Behind a robot's slide-in battery and the electronics tray above it, something must keep both pushed into their connectors, and come off quickly for service. Heights are from the floor plate. The battery is 170 mm wide and 60 mm high; the tray's upright rear lip is 110 mm wide and reaches from 62 to 76 mm. Two rails end flush with them, 89.5 mm either side of the centre, each with M4 threads at 10 and 50 mm. An outer cover is screwed on from behind with M4 at ±74 mm and 70 mm height. Foam in front of the battery presses it outward, and hard braking in reverse adds 12 N. We build 1,500 robots a year.

Since battery and tray end in the same plane, one flat plate can hold them both, and four screws free everything. The forces are small, so 2 mm steel is enough, laser-cut without a bend and zinc-plated.

The plate is 195 mm wide, which leaves 5.7 mm of metal outside the holes for the rail screws. It starts 1 mm above the floor plate, so it can't catch there, and ends at 79 mm, 3 mm above the tray's lip. The screw holes are 4.5 mm.

The cover's screws need threads, and 2 mm of sheet gives an M4 less than three turns. Two 5.4 mm holes take clinch nuts instead.

The model, in FreeCAD:

```python
"""Gate. Holds battery and electronics tray in their connectors.

Drawn flat: X runs across the robot, and Y is the height over the ground, where the floor plate's top lies at 105 (CHASSIS_TOP).
"""

import FreeCAD as App
import Part
from FreeCAD import Vector

CHASSIS_Z = 100
CHASSIS_T = 5
CHASSIS_TOP = CHASSIS_Z + CHASSIS_T
SHEET = 2
BATTERY_W = 170
SLIDE_PLAY = 0.5
GATE_TOP = 184
RAIL_T = 8
RAIL_Y = BATTERY_W / 2 + SLIDE_PLAY + RAIL_T / 2
RAIL_END_HOLES = (10, 50)
END_PLATE_W = 2 * RAIL_Y + 16
RAIL_ENDS = [(s * RAIL_Y, CHASSIS_TOP + v) for s in (1, -1) for v in RAIL_END_HOLES]
COVER_SCREWS = [(74, 175), (-74, 175)]
CLEAR = {3: 3.4, 4: 4.5, 5: 5.5, 6: 6.6, 8: 9}
CLINCH = {4: (5.4, 7.9), 5: (6.4, 8.7)}  # shank and body


def holes(points, d):
    """Round holes through the sheet."""
    return [Part.makeCylinder(d / 2, SHEET + 2, Vector(x, y, -1)) for x, y in points]


plate = Part.makeBox(
    END_PLATE_W, GATE_TOP - CHASSIS_TOP - 1, SHEET, Vector(-END_PLATE_W / 2, CHASSIS_TOP + 1, 0)
)
plate = plate.makeFillet(5, [e for e in plate.Edges if e.BoundBox.ZLength > SHEET / 2])
plate = plate.cut(holes(RAIL_ENDS, CLEAR[4]) + holes(COVER_SCREWS, CLINCH[4][0]))

result = plate
Part.show(result)
```
